- This ring turns inside a lathe chuck and moves three jaws together, 10 mm for each turn.
- Heights are from the pinion axes, radii from the chuck's axis.
- It turns on a 115.97 hub, between a ceiling at 30 and a collar at 12.95 (radius 58.5 to 66), inside a 203 cavity.
- Three pinions at 120° drive it from below, 7:1: 12 teeth, module 2.25, pressure angle 30°, addendum 2.3, teeth 0.45 thicker than half a pitch, from radius 72 to 99. Their pitch cones meet on the chuck's axis; module, addendum and thickness hold at radius 94.5.
- Jaw teeth from above: 5 thick, 10 apart, tips at 25, flanks curved to radius 150 (hollow) and 55 (round).
- One pinion delivers 176 N m; each jaw pushes back with at least 15.3 kN. The jaws must not drive the ring backward. Clockwise on the key in a pinion, seen from outside, closes the jaws.
- Greased, oiled daily, 2,000 r/min. 6,000 a year.

Hard sliding on both faces calls for a steel that hardens right through the teeth: 42CrMo4 at about 54 HRC. A forged ring saves cutting out the 116 bore from solid.

- **Spiral:** four turns between radius 58.5 and 98.5. The steepest lead is atan(10 / (2π × 58.5)) = 1.6°, far below any friction angle, so the jaws can't drive it back. The rib is 4.8 wide, which leaves a 5.2 groove for a 5 mm tooth. It is 5.5 deep, and the jaw tips clear the floor by 0.55. With sharp roots the rib could crack in hardening or under the jaws' load, so they have a radius of 0.5, which still passes under the tips. The upright corners at the rib's two ends are rounded alike, so that the root radius runs on around them.
- **Gear:** 84 teeth give 7:1. The count divides by three, so all three pinions mesh alike. The addendum is only 1.55 and the teeth are thinner, to suit the pinion's long, thick ones.
- **Fit:** 16.95 between its flat lands, for 0.1 of end float.
- **Balance:** the spiral is heavier on one side, so an off-centre cut takes up to 1.5 off the rim there.

CAD program (CadQuery, mm):

```python
"""Scroll. Its origin is on the chuck's axis, level with the pinion axes; only CEILING_Z and PINION_Z count from the chuck's rear face."""

from math import acos, asin, atan2, cos, hypot, pi, radians, sin, tan
import cadquery as cq

BODY_D = 250
CEILING_Z = 56
HUB_D = 116
PLAY = 0.05
MODULE, PINION_TEETH, RING_TEETH, PRESSURE_ANGLE, BACKLASH = 2.25, 12, 84, 30, 0.25
ADDENDUM = {PINION_TEETH: 2.3, RING_TEETH: 1.55}  # a long addendum keeps the contact away from the pinion's base circle
FLANK_DEPTH = {PINION_TEETH: 1.25, RING_TEETH: 2.05}  # from the pitch line down to the round root
THICKER = {PINION_TEETH: 0.45, RING_TEETH: -0.45}  # than half a pitch
TOE, HEEL = 72, 99  # the ends of the pinion's teeth, from the chuck's axis; the scroll's run on to its rim
CONE = MODULE / 2 * hypot(PINION_TEETH, RING_TEETH)
PINION_Z = 26
SCROLL_D, SCROLL_BACK, SCROLL_EDGE = 202, 13, 1
SCROLL_TOP = CEILING_Z - PINION_Z - PLAY
PITCH, SPIRAL_W, SPIRAL_H = 10, 4.8, 5.5
SPIRAL_ROOT_R = 0.5  # keeps the rib from cracking, and passes under the tips of the jaws' teeth
SPIRAL_START, SPIRAL_END, SPIRAL_ARC = 90, 1530, 30  # degrees from jaw 1: four turns, full thickness to the outer end
BALANCE_ANGLE, BALANCE_CUT, BALANCE_SHIFT = -5, 1.5, 3  # an off-centre arc takes this much off the rim on the spiral's heavy side
JAW_L = 105
NOSE_R = BODY_D / 2 - JAW_L  # the jaws' inner ends, when their outer ends are flush with the chuck's rim
FIRST_TOOTH = 11
SPIRAL_R = NOSE_R + FIRST_TOOTH + 2.5 * PITCH  # the spiral's radius at 0 degrees, between the third and fourth teeth of jaw 1


def polar(radius, angle):
    return radius * cos(radians(angle)), radius * sin(radians(angle))


BALANCE_AT, BALANCE_R = polar(-BALANCE_SHIFT, BALANCE_ANGLE), SCROLL_D / 2 + BALANCE_SHIFT - BALANCE_CUT


def cone_angle(teeth):
    return asin(MODULE * teeth / 2 / CONE)


def tip_slope(teeth):
    """Radius over height of a gear's tip cone."""
    return tan(cone_angle(teeth) + atan2(ADDENDUM[teeth], CONE))


def flank(teeth, count=7):
    """An involute flank on the back cone, root to tip: (height over the pitch line, half width of the gap)."""
    pitch_r = MODULE * teeth / 2 / cos(cone_angle(teeth))
    pressure = radians(PRESSURE_ANGLE)
    base_r = pitch_r * cos(pressure)
    low, high = pitch_r - FLANK_DEPTH[teeth], pitch_r + 1.1 * ADDENDUM[teeth]
    points = []
    for i in range(count):
        r = low + (high - low) * i / (count - 1)
        local = acos(base_r / r)
        angle = (pi * MODULE + BACKLASH - 2 * THICKER[teeth]) / 4 / pitch_r + tan(local) - local - tan(pressure) + pressure
        points.append((r * cos(angle) - pitch_r, r * sin(angle)))
    return points


def root(teeth):
    """The arc that joins the two flanks of a gap: the height of its centre, and its radius."""
    (h, t), (next_h, next_t) = flank(teeth, 60)[:2]
    rise = t * (next_t - t) / (next_h - h)
    return h + rise, hypot(t, rise)


def back_cone(teeth, share):
    """The plane square to the pitch line at this share of the cone distance; its x points to the tips."""
    along = cq.Vector(sin(cone_angle(teeth)), 0, cos(cone_angle(teeth)))
    return cq.Plane(along * (CONE * share), xDir=(along.z, 0, -along.x), normal=along)


def tooth_gap(teeth):
    """One gap with a round root, tapering toward the apex at the origin."""
    centre, radius = root(teeth)
    sections = []
    for share in ((TOE - 2) / CONE, (HEEL + 4) / CONE):
        left = [(h * share, t * share) for h, t in flank(teeth)]
        right = [(h, -t) for h, t in left]
        sections.append(
            cq.Workplane(back_cone(teeth, share))
            .spline(left)
            .lineTo(2 * ADDENDUM[teeth] * share, 0)
            .lineTo(*right[-1])
            .spline(right[::-1])
            .threePointArc(((centre - radius) * share, 0), left[0])
            .wire()
            .val()
        )
    return cq.Solid.makeLoft(sections, True)


def spiral(angle, offset=0):
    """A point beside the middle of the scroll's rib. Clockwise on the key closes the jaws."""
    return polar(SPIRAL_R + PITCH * angle / 360 + offset, angle)


bore, rim, slope = HUB_D / 2, SCROLL_D / 2, tip_slope(RING_TEETH)
scroll = (
    cq.Workplane("XZ")
    .polyline([
        (bore + SCROLL_EDGE, SCROLL_TOP), (rim, SCROLL_TOP), (rim, rim / slope),
        (TOE, TOE / slope), (TOE, SCROLL_BACK), (bore + SCROLL_EDGE, SCROLL_BACK), (bore, SCROLL_BACK + SCROLL_EDGE),
        (bore, SCROLL_TOP - SCROLL_EDGE)])
    .close()
    .revolve(360, (0, 0, 0), (0, 1, 0))
)

# The front is cut away all round the spiral rib
front = (
    cq.Workplane("XY", origin=(0, 0, SCROLL_TOP))
    .circle(rim + PITCH)
    .moveTo(*spiral(SPIRAL_START, -SPIRAL_W / 2))
)
for a in range(SPIRAL_START, SPIRAL_END, SPIRAL_ARC):
    front = front.threePointArc(spiral(a + SPIRAL_ARC / 2, -SPIRAL_W / 2), spiral(a + SPIRAL_ARC, -SPIRAL_W / 2))
front = front.lineTo(*spiral(SPIRAL_END, SPIRAL_W / 2))
for a in range(SPIRAL_END, SPIRAL_START, -SPIRAL_ARC):
    front = front.threePointArc(spiral(a - SPIRAL_ARC / 2, SPIRAL_W / 2), spiral(a - SPIRAL_ARC, SPIRAL_W / 2))
front = front.close().extrude(-SPIRAL_H)
# Round the upright corners at the rib's ends, then its roots all the way round
front = front.faces("|X").edges("|Z").fillet(SPIRAL_ROOT_R)
front = front.faces("<Z").edges().fillet(SPIRAL_ROOT_R)
scroll = scroll.cut(front)

gap = tooth_gap(RING_TEETH)
gaps = [gap.rotate(cq.Vector(0, 0, 0), cq.Vector(0, 0, 1), 360 * i / RING_TEETH) for i in range(RING_TEETH)]
scroll = scroll.cut(cq.Compound.makeCompound(gaps))

scroll = scroll.intersect(cq.Workplane("XY").moveTo(*BALANCE_AT).circle(BALANCE_R).extrude(SCROLL_TOP + 1))

result = scroll
```
